Two of these, one turned half a turn about the cable's axis, screen the open wires between a video plug and its cable, so we need 20,000 a year. In mm behind the plug boss's rear face, the boss (19.3 wide, 10.7 high) runs forward to -4.1, a ferrule on the 5.8 mm cable ends in an 8.5 mm rim whose back is at 23.3, and a plastic filler 10.7 high and 14.5 wide lies between, its upper and lower halves 0.2 off centre to opposite sides; soft studs of 3.5 mm pass into the filler at 6.6 and 16.6, 3.5 either side of the axis, above and below. The screen must join boss, ferrule and its twin electrically, carry a 40 N pull from the studs or the cable, and fit in the 19.5 mm between two screw bores.

Solder joins all three neighbours, so the can is DC01 steel, 0.3 mm thick, tinned after stamping and folding in a progressive die.

The top panel runs 3 mm forward over the boss for a soldered lap. The end wall closes behind the ferrule's rim, with a half-round notch for the jacket, so a cable pull bears on metal as well as solder.

One part serves as both halves because it sits 0.2 mm off centre. Its longer side wall reaches 1.5 mm past the middle and laps outside the twin's short wall, with 0.1 mm between them for solder. Each half is 15.2 mm wide and the closed pair 15.6 mm, which leaves 1.95 mm to each screw bore.

Four 3.5 mm holes let the studs through. Over both halves, 40 N bears on 8 x 3.5 x 0.3 = 8.4 mm², or 4.8 MPa. The side walls stop 1 mm short of the can's end, which keeps the corner free for the bends but leaves a small opening there.

CAD program (FreeCAD, mm):

```python
"""Shield can. Half of the shield: it laps the plug's boss, its longer side laps the other half, and its end wall closes on the cable. x runs toward the cable, with the boss's rear face at x = BACK_X."""

import FreeCAD as App
import Part
from FreeCAD import Vector

PLAY = 0.1
VGA_CABLE = 5.8
BACK_H = 10.7
BACK_X = 5.4
JACKET_X = 18
CAN_X, CAN_END, CAN_W, CAN_T, CAN_GAP, CAN_LAP = 2.4, 29, 15.2, 0.3, 0.4, 1.5
CAN_Y, CAN_TOP = (CAN_T + PLAY) / 2, BACK_H / 2 + CAN_T  # each half lies off centre, so that one side wall laps the other half's
ANCHORS = [(x, y) for x in (12, 22) for y in (-3.5, 3.5)]
ANCHOR_D = 3.5
HOOD_L = 36


def rounded(box, axis, radius):
    edges = [e for e in box.Edges if abs(e.Curve.Direction.dot(axis)) > 0.99]
    return box.makeFillet(radius, edges)


relief = 2 * CAN_T + CAN_GAP

# top and side walls
across = Vector(1, 0, 0)
start = BACK_X + CAN_GAP
length = CAN_END - relief - BACK_X - CAN_GAP
outer = Part.makeBox(length, CAN_W, 2 * CAN_TOP, Vector(start, CAN_Y - CAN_W / 2, -CAN_TOP))
inner = Part.makeBox(
    length, CAN_W - 2 * CAN_T, BACK_H, Vector(start, CAN_Y - CAN_W / 2 + CAN_T, -BACK_H / 2)
)
sides = rounded(outer, across, 2 * CAN_T).cut(rounded(inner, across, CAN_T))

# top and end walls
along = Vector(0, 1, 0)
half_width = CAN_W / 2 - relief
outer = Part.makeBox(
    2 * CAN_END, 2 * half_width, 2 * CAN_TOP, Vector(-CAN_END, CAN_Y - half_width, -CAN_TOP)
)
inner = Part.makeBox(
    2 * (CAN_END - CAN_T), 2 * half_width, BACK_H,
    Vector(-(CAN_END - CAN_T), CAN_Y - half_width, -BACK_H / 2),
)
end = rounded(outer, along, 2 * CAN_T).cut(rounded(inner, along, CAN_T))

# one half, with only the longer side left below the middle
half = Part.makeBox(HOOD_L, 2 * CAN_W, 2 * CAN_TOP, Vector(CAN_X, -CAN_W, -CAN_LAP))
lap = Part.makeBox(
    2 * HOOD_L, CAN_W, CAN_LAP, Vector(-HOOD_L, -2 * CAN_T - CAN_W / 2, -CAN_LAP)
)
cable = Part.makeCylinder(VGA_CABLE / 2, HOOD_L - JACKET_X)
cable.Placement = App.Placement(Vector(JACKET_X, 0, 0), App.Rotation(Vector(0, 1, 0), 90))
anchors = [Part.makeCylinder(ANCHOR_D / 2, 2 * CAN_TOP, Vector(x, y, 0)) for x, y in ANCHORS]

result = sides.fuse(end).removeSplitter().common(half).cut(lap).cut(cable)
for anchor in anchors:
    result = result.cut(anchor)
result = result.removeSplitter()
Part.show(result)
```
